A hand crank turns a milling accessory's rotary table through a worm. This wheel sits under the table and takes the worm's drive.

Datum: the table's axis, and its seat on the body.

- Ratio: 36 turns of the crank to one of the table.
- Worm: hardened, single start, right-hand, module 1, 20 degree flanks, 14 mm pitch diameter, 16 mm outside. Its axis is 25 mm from the table's and 16 mm below the seat.
- Table: the wheel fixes to the flat underside of a boss 40 mm in diameter, 9 mm below the seat.
- Spindle: 13.98 mm in diameter, through the middle.
- Room: a well 40 mm across, with its floor 20.5 mm below the seat.
- Torque at the table: 4 N m while cranking.
- Backlash in the teeth: about 0.03 mm.
- Oiled sliding contact at hand speed, with occasional neglect.
- The works has standard hobs. 1,500 a year.

One start and 36 to 1 mean 36 teeth. At module 1 that is a 36 mm pitch circle and a 38 mm outside, which leaves 1 mm all round in the well.

The blank is turned, then cut with a standard hob at the worm's lead angle of 4.1 degrees. This leaves teeth without a throat, so they touch the worm at a point. At 4 N m they carry 4 / 0.018 = 222 N there. The wheel is therefore 42CrMo4, nitrided for a hard surface.

The teeth are 8 mm wide. A hub 30 mm in diameter holds them 3 mm below the boss. Without it the boss's edge would lie 6.4 mm from the worm's axis and foul its 8 mm radius. The hub is smaller than the 33.5 mm root circle, so the hob runs out freely.

Four M3 screws at 11.5 mm radius hold the wheel to the boss, and each takes 4 / (4 x 0.0115) = 87 N. Their heads are sunk 4 mm to clear the well's floor.

The part in CadQuery (millimetres):

```python
"""Worm wheel. The origin is on the table's axis at the middle of the teeth, level with the worm's axis and 16 mm below the table's seat."""

from math import acos, atan, cos, degrees, pi, radians, sin, tan
import cadquery as cq

EDGE = 0.5
WORM_Z = -16
MODULE, TEETH, WORM_PD, FLANK, BACKLASH = 1, 36, 14, 20, 0.03  # the wheel has no throat, and is nitrided to bear the worm at a point
LEAD = pi * MODULE
LEAD_ANGLE = degrees(atan(MODULE / WORM_PD))
BOSS_H = 9
SPINDLE_D = 14
WHEEL_W, WHEEL_HUB, WHEEL_SCREW_R, WHEEL_SINK = 8, 30, 11.5, 4
WHEEL_OD, WHEEL_TOP = MODULE * (TEETH + 2), -BOSS_H - WORM_Z


def polar(r, angle):
    return r * cos(radians(angle)), r * sin(radians(angle))


pitch_r = MODULE * TEETH / 2
base_r, root_r = pitch_r * cos(radians(FLANK)), pitch_r - 1.25 * MODULE
involute = lambda r: degrees(tan(acos(base_r / r)) - acos(base_r / r))
half = lambda r: degrees((LEAD / 2 - BACKLASH) / 2 / pitch_r) + involute(pitch_r) - involute(max(r, base_r))
radii = root_r, pitch_r, WHEEL_OD / 2
twist = degrees(WHEEL_W * tan(radians(LEAD_ANGLE)) / pitch_r)

teeth = cq.Workplane("XY", origin=(0, 0, -WHEEL_W / 2)).moveTo(*polar(root_r, -twist / 2 - half(root_r)))
for k in range(TEETH):
    at = 360 * k / TEETH - twist / 2
    rise, fall = ([polar(r, at + side * half(r)) for r in radii] for side in (-1, 1))
    teeth = (
        teeth.threePointArc(rise[1], rise[2])
        .lineTo(*fall[2])
        .threePointArc(fall[1], fall[0])
        .lineTo(*polar(root_r, at + 360 / TEETH - half(root_r)))
    )
teeth = teeth.close().twistExtrude(WHEEL_W, twist)

hub = (
    cq.Workplane("XY", origin=(0, 0, WHEEL_W / 2))
    .circle(WHEEL_HUB / 2)
    .extrude(WHEEL_TOP - WHEEL_W / 2)
    .faces(">Z")
    .edges()
    .chamfer(EDGE)
)

wheel = (
    teeth.union(hub)
    .copyWorkplane(cq.Workplane("XY", origin=(0, 0, WHEEL_TOP)))
    .hole(SPINDLE_D)
    .copyWorkplane(cq.Workplane(cq.Plane((0, 0, -WHEEL_W / 2), (1, 0, 0), (0, 0, -1))))
    .polarArray(WHEEL_SCREW_R, 0, 360, 4)
    .cboreHole(2 * 1.7, 2 * 3, WHEEL_SINK)
)

result = wheel
```
